A toy robot lifts a coin tray with two arms, one on each side of its body. One shape should serve both sides. Distances run forward from the shaft that the arms swing on.
- Shaft: 2 mm steel; the arm turns freely on it.
- Tray: enters from the inside at 59.5 with a tab 8.3 long and 2.5 thick, in line with the arm. It stands 2.3 out and takes a screw with a 5 mm head. The tray's edge lies at 52.5.
- Left side only: a 2 mm link pin at 15.
- Right side only: lifting plates, held by 2.3 mm screws at 5 and 15.
- A 1.3 mm wire follows each arm to the tray and must not tug as the arm swings up to 83°.
- Load: 3 N of finger at 58, which the left arm may have to carry alone, held up by its link pin.
- 100,000 a year.

A flat bar in 2.5 mm plywood, symmetrical about its centreline, fits either side. The laser cuts all its holes in one pass.

The bar is 12 mm wide, from 8 mm behind the shaft to a round tip at 67.5 mm. Bending is greatest at the link pin: 3 × (58 − 15) = 129 N mm. Less the 2.4 mm hole, the section modulus is about 59 mm³, so the stress is 2.2 MPa. The width is really set by the tray's slot, 8.5 × 2.7 mm, which leaves 4.65 mm of wood above and below.

The shaft hole is 2.2 mm. Holes of 2.4 mm at 5 and 15 mm pass the right side's screws, and the second also takes the left side's pin. Two more guide the wire: one 5 mm behind the shaft, where the arm moves least, and one at 47.5 mm, just short of the tray.

The model, in build123d:

```python
"""Arm. The shaft is the origin, and the tray lies toward -x."""

from build123d import *

T = 2.5  # basswood plywood, as sold for model kits
PLAY = 0.2
SLOT_W = T + PLAY
SHORT_SLOT = 8.5
CLEAR = 2.4  # holes that a screw or a wire passes
PIVOT_HOLE = 2.2
ARM_W = 12
ARM_TAIL = 8
ARM_TIP = 67.5
ARM_TAIL_R = 2
ARM_SCREW = 5
ARM_PIN = 15
ARM_WIRE = (-5, 47.5)
TRAY_AT = 59.5


def slots(places, length, angle=0):
    with Locations(*places):
        Rectangle(length, SLOT_W, rotation=angle, mode=Mode.SUBTRACT)


def holes(places, d):
    with Locations(*places):
        Circle(d / 2, mode=Mode.SUBTRACT)


with BuildPart() as arm:
    with BuildSketch() as outline:
        with Locations((ARM_TAIL, 0)):
            Rectangle(ARM_TAIL + ARM_TIP - ARM_W / 2, ARM_W, align=(Align.MAX, Align.CENTER))
        fillet(outline.vertices().group_by(Axis.X)[-1], ARM_TAIL_R)
        with Locations((ARM_W / 2 - ARM_TIP, 0)):
            Circle(ARM_W / 2)
        holes([(0, 0)], PIVOT_HOLE)
        holes([(-x, 0) for x in (ARM_SCREW, ARM_PIN, *ARM_WIRE)], CLEAR)
        slots([(-TRAY_AT, 0)], SHORT_SLOT)
    extrude(amount=T)

result = arm.part
```
